Two parallel beams in the base of a floor-standing machine carry its vacuum pump, and this is one of them: it spans 956 mm between two side rails 45 mm high, with its top level with theirs, and at each end an M8 screw comes through the rail 22.5 mm below the top and reaches 17 mm into the beam. Measured from midspan along the top's centreline, the parts above are held down by M6 screws 450 mm to the left and 120 and 345 mm to the right, and by an M8 screw 165 mm to the right, all of which need some freedom lengthwise. The beam takes up to 450 N at midspan while the pump is slid out, in dry indoor air, and 60 are needed a year.

Screws that must find their place lengthwise suit a slotted profile better than drilled holes. I take a 45 × 45 mm extrusion in aluminium 6063-T6, sawn to 956 mm. It matches the side rails' height, and slot nuts in its top accept every M6 and M8 screw wherever the parts above put it.

The load is easy. At midspan, 450 × 956/4 gives 108 N m. With a second moment of area of about 165,000 mm⁴ the stress is near 15 MPa and the sag about 0.7 mm, so the profile needs no reinforcement.

The profile's core hole lies on its axis, 22.5 mm below the top, just where the end screws arrive. It is tapped M8, 24 mm deep at both ends, which leaves 7 mm beyond the screw's tip. Saw and tap are the only operations. Three faces have slots; the fourth is closed and faces down.

The model, in build123d:

```python
"""Pump bearer. The origin is midspan on its axis, 22.5 below the top; +z points to the right and +x down."""

from build123d import *

X = Vector(1, 0, 0)
Y = Vector(0, 1, 0)
Z = Vector(0, 0, 1)
SIDES = (-1, 1)
WIDTH = 1050
ROOF_LAP = 2
FRAME_X = WIDTH / 2 - ROOF_LAP
RAIL = 45
RAIL_CORE, RAIL_THREAD, RAIL_CELL, RAIL_CELLS = 6.8, 24, 9, 32.4
SLOT, SLOT_LIP, SLOT_ROOM, SLOT_FLOOR, SLOT_DEEP = 8.2, 4.5, (20, 10), 15.6, 12.2  # slot 8


def spot(at, way=Z, across=None):
    """A place whose z lies along way and whose x lies along across."""
    way = Vector(way)
    return Location(Plane(Vector(at), x_dir=across if across is not None else Y if abs(way.X) > 0.9 else X, z_dir=way))


def boss(d, at, way, long, mode=Mode.ADD):
    with Locations(*[spot(p, way) for p in (at if isinstance(at, list) else [at])]):
        Cylinder(d / 2, long, align=(Align.CENTER, Align.CENTER, Align.MIN), mode=mode)


def holes(d, at, way, deep):
    boss(d, at, way, deep, Mode.SUBTRACT)


def rail_section():
    """Profile 45 x 45 with three slots; the face toward +x is closed."""
    h = RAIL / 2
    with BuildSketch() as s:
        RectangleRounded(RAIL, RAIL, 2)
        Circle(RAIL_CORE / 2, mode=Mode.SUBTRACT)
        with GridLocations(RAIL_CELLS, RAIL_CELLS, 2, 2):
            RectangleRounded(RAIL_CELL, RAIL_CELL, 1, mode=Mode.SUBTRACT)
        side = [(h - SLOT_LIP, SLOT_ROOM[0] / 2), (h - SLOT_ROOM[1], SLOT_ROOM[0] / 2), (h - SLOT_DEEP, SLOT_FLOOR / 2)]
        with PolarLocations(0, 4):
            Polygon(*side, *[(u, -v) for u, v in side[::-1]], align=None, mode=Mode.SUBTRACT)
        with PolarLocations(h, 3, 90, 270):
            Rectangle(2 * SLOT_LIP + 1, SLOT, mode=Mode.SUBTRACT)
    return s.sketch


long = 2 * (FRAME_X - RAIL)
tapped_ends = True

with BuildPart() as p:
    extrude(rail_section(), long / 2, both=True)
    for s in SIDES if tapped_ends else ():
        holes(8, (0, 0, s * long / 2), Z * -s, RAIL_THREAD)

result = p.part
```
